A robot's cast aluminium forearm has three round hand holes of 72 mm, through which a fitter checks belts and shafts. Each opens in a flat machined boss 102 mm across. Close them against water jets (IP65) with a removable part that presses on a rubber gasket 1 mm thick. Nothing loads it but the gasket and an occasional knock, and it will be wiped often, so it should be smooth and light in colour. At three to an arm, 900 are needed a year.

The cover only has to press evenly on its gasket and come off easily, so it is a plain disc cut by laser from aluminium sheet and painted white. 5052 resists corrosion, and goes well with the aluminium boss.

It measures 100 mm across, 1 mm inside the boss's edge, which leaves a sealing band 14 mm wide round the hole. Four M5 screws on an 86 mm circle run down the middle of that band, with 4.25 mm of gasket left both inside and outside their 5.5 mm holes. The inner strip is what keeps water from passing along a screw into the arm.

Neighbouring screws are 61 mm apart. Squeezed by a fifth, or 0.2 mm, the gasket pushes with about 1 MPa, which is 14 N on each millimetre of the band. Taken as a beam 14 mm wide and held fast at both screws, a 3 mm sheet would bow by 0.23 mm under that push. The gasket would then lose most or all of its squeeze midway, and the cover couldn't be relied on to keep out water jets. So the sheet is 6 mm thick: it bows by only 0.03 mm, and the 16 mm screws reach 9 mm into the boss. All three covers are alike, and none can be fitted the wrong way round.

The model, in CadQuery:

```python
"""Hand hole cover."""

import cadquery as cq

CLEARANCE = {5: 5.5}  # ISO 273

HAND_COVER_T = 6  # stiff enough to keep the gasket squeezed midway between screws

result = (
    cq.Workplane("XY")
    .circle(100 / 2)
    .extrude(HAND_COVER_T)
    .faces(">Z")
    .workplane()
    .polarArray(86 / 2, 0, 360, 4)
    .hole(CLEARANCE[5])
)
```
